Under a robot's cast base there is a round opening, 710 mm in diameter, into the room with its cables and battery board. We need the lid, 150 a year.

The base offers a machined ring round the opening, flat out to a diameter of 780 mm, with at least 13 mm of usable depth for threads. A rubber gasket 2 mm thick goes between. The ring lies 10 mm above the base's mounting plane, and the lid with its fasteners should stay above that plane. Below is a stand whose top has a 790 mm hole.

A fitter stands inside the stand, holds the lid overhead and fits it alone. It carries no load but must keep out dust and splashes, IP54.

One person holds this overhead while starting the first screws, so weight comes first. A 3 mm disc in 6061-T6 weighs 3.8 kg; in steel it would be 11.

The disc is 772 mm across. It covers the ring to within 4 mm of its edge and still passes the stand's 790 mm hole with 9 mm all round.

A thin lid seals only where it is pressed, so the screws stand close: twenty M6 on a 746 mm circle, 117 mm apart. The circle runs near the middle of the gasket's width, with rubber on both sides of each hole.

Gasket and sheet take 5 mm of the 10, and low button heads 3.3 more, so everything stays above the mounting plane. The laser cuts outline and holes in one pass, and nothing is bent or machined. Bare aluminium needs no paint in this sheltered place.

CAD program (CadQuery, mm):

```python
"""Bottom cover. z = 0 is its underside, 5 mm above the base's mounting plane; the gasket lies on its upper face, z = 3."""

import cadquery as cq

SHEET = 3
CLEAR = {3: 3.4, 4: 4.5, 5: 5.5, 6: 6.6, 8: 9, 10: 11, 12: 13.5, 16: 17.5, 20: 22}
BOTTOM_COVER = 772

result = (
    cq.Workplane("XY")
    .circle(BOTTOM_COVER / 2)
    .polarArray(746 / 2, 9, 360, 20)
    .circle(CLEAR[6] / 2)
    .extrude(SHEET)
)
```
